The back of the headstock needs a lid that comes off for work on the belt. Positions are from the spindle axis, seen along it.

It lies on a flat steel frame. The frame's outside is 250 mm from the axis at the sides, 125 above and 509 below; its upper corners are cut off straight, from 5 below at the sides to ±120 across at the top. Its opening is 195 to each side, 97 above and 479 below, with its upper corners cut off from 20 below at the sides to ±75 across at the top. M5 threads are at ±215 across, 20, 240 and 460 below, and at ±105 across, 107 above. Inside, a stepper motor stands upright 50 mm to the plus side, from 284 to 460 below, and must lose its heat.

The lid also carries a proximity switch on its inner face, held by two M3 screws at ±5 across and 48 above. The switch must come off with the lid and go back to the same place. Spatter and dust fly outside, but there is no load beyond handling. We build twelve headstocks a year.

A lid without load can be plain sheet: 2 mm DC01, laser-cut flat and powder-coated, with no bends. It stops 12 mm short of the frame's sides and 10 mm short of its foot, so small errors in the frame don't show as overhang.

Eight 5.5 mm holes match the frame's threads. They lie at least 20 mm outside the opening, so the sheet is backed all round.

Seven slots, 6 mm wide and 146 long, sit straight behind the motor, from 320 to 440 mm below the axis. They are cut in the same pass as the outline.

The switch's screws need threads that stay with the sheet. Two 4.2 mm holes take self-clinching M3 nuts, so the switch comes away with the lid and goes back to the same place.

The part in build123d (millimetres):

```python
"""Headstock cover. x runs along the spindle axis and z up; the origin lies in the headstock's front face, 210 mm ahead of the cover's inner face."""

import math
from dataclasses import dataclass, replace
from build123d import *

X, Y, Z = Vector(1, 0, 0), Vector(0, 1, 0), Vector(0, 0, 1)
ADD, CUT = Mode.ADD, Mode.SUBTRACT
CLEARANCE = {3: 3.4, 4: 4.5, 5: 5.5, 6: 6.6, 8: 9, 10: 11, 12: 13.5, 16: 17.5, 20: 22}
COUNTERBORE = {3: 6.5, 4: 8, 5: 9.5, 6: 11, 8: 15, 10: 18, 12: 20}
CLINCH = {3: (4.2, 6.3, 1.5), 4: (5.4, 7.9, 2), 5: (6.4, 8.7, 2), 6: (8.7, 11, 4)}  # self-clinching nuts: hole, body, height


def facing(origin, way, along=None):
    """A place whose z looks that way."""
    return Plane(origin, x_dir=along, z_dir=way).location


def point(place, *p):
    return (place * Pos(*p)).position


def direction(place, way):
    return point(place, way) - place.position


def grid(xs, ys, zs):
    xs, ys, zs = (v if isinstance(v, (tuple, list)) else [v] for v in (xs, ys, zs))
    return [Vector(x, y, z) for x in xs for y in ys for z in zs]


def pair(half, middle=0):
    return (middle - half, middle + half)


def row(count, step, middle=0):
    return [middle + (k - (count - 1) / 2) * step for k in range(count)]


@dataclass(frozen=True)
class Bolts:
    """Like screws: thread, length, the thickness that they clamp, the way their heads look, where the heads bear, and how deep they are sunk."""
    d: int
    length: int
    grip: float
    way: Vector
    seats: list
    sunk: float = 0
    kind: str = "Cap"

    def at(self, *places):
        return replace(self, way=direction(places[0], self.way), seats=[point(p, s) for p in places for s in self.seats])

    def within(self, place):
        return self.at(place.inverse())

    def frames(self, down=0):
        return [facing(s - self.way * down, self.way) for s in self.seats]


AXIS_Z = 1200
SENSOR_SPOT = 8
SENSOR_BOLTS = Bolts(3, 20, 14, Z, grid(-8, pair(5), 14), sunk=4)
BED_TOP = 600
HS_DEPTH, HS_HALF, HS_TOP, HS_SHOULDER, HS_CROWN = 210, 250, 125, -5, 120
HS_COVER_T = 2
HS_BASE_T = 18
STOOL_H = 73
HS_FLOOR = BED_TOP + STOOL_H + HS_BASE_T - AXIS_Z
HS_COVER_BOLTS = Bolts(5, 10, HS_COVER_T, -X, [*grid(-HS_DEPTH - HS_COVER_T, pair(215), row(3, 220, -240)), *grid(-HS_DEPTH - HS_COVER_T, pair(105), 107)], kind="Button")
HOME_PIN_R = 64
A_SENSOR = facing((-HS_DEPTH, 0, HOME_PIN_R - SENSOR_SPOT), X, Z)
A_SENSOR_BOLTS = replace(SENSOR_BOLTS, length=18).at(A_SENSOR)
UP = (Align.CENTER, Align.CENTER, Align.MIN)


def rod(d, length, *starts, way=Z, mode=ADD):
    with Locations(*[facing(s, way) for s in starts or [(0, 0, 0)]]):
        Cylinder(d / 2, length, align=UP, mode=mode)


def bore(d, length, *starts, way=Z):
    rod(d, length, *starts, way=way, mode=CUT)


def clearance_holes(*sets):
    for b in sets:
        bore(CLEARANCE[b.d], b.grip, *b.seats, way=-b.way)
        if b.sunk:
            bore(COUNTERBORE[b.d], b.sunk, *b.seats, way=b.way)


def slot_tool(width, centres, depth):
    with BuildPart() as tool:
        with BuildSketch():
            SlotCenterToCenter(centres, width)
        extrude(amount=-depth)
    return tool.part


def clinch_holes(t, *sets):
    """For the self-clinching nuts that take these screws in a sheet of that thickness."""
    for b in sets:
        bore(CLINCH[b.d][0], t, *[s - b.way * b.grip for s in b.seats], way=-b.way)


def outline(plane, points, radius=0, corners=None):
    with BuildSketch(plane) as sketch:
        Polygon(*anticlockwise(points), align=None)
        if radius:
            fillet([v for v in sketch.vertices() if corners is None or any(math.dist((v.X, v.Y), points[k]) < 0.01 for k in corners)], radius)
    return sketch.sketch


def anticlockwise(points):
    area = sum(a[0] * b[1] - b[0] * a[1] for a, b in zip(points, [*points[1:], points[0]]))
    return points if area > 0 else points[::-1]


def symmetric(half):
    return [*half, *[(-u, v) for u, v in half[::-1]]]


def stock_line(floor, half, shoulder, crown, top):
    """An outline with bevelled upper corners, like the headstock's, seen along the spindle."""
    return symmetric([(half, floor), (half, shoulder), (crown, top)])


with BuildPart() as cover:
    extrude(outline(Plane.YZ.offset(-HS_DEPTH), stock_line(HS_FLOOR + 10, HS_HALF - 12, HS_SHOULDER - 2, HS_CROWN - 4, HS_TOP - 7), 8), amount=-HS_COVER_T)
    with Locations(*[facing((-HS_DEPTH, 50, z), X, Y) for z in row(7, 20, -380)]):  # the motor's vents
        add(slot_tool(6, 140, HS_COVER_T), mode=CUT)
    clearance_holes(HS_COVER_BOLTS)
    clinch_holes(HS_COVER_T, A_SENSOR_BOLTS)

result = cover.part
```
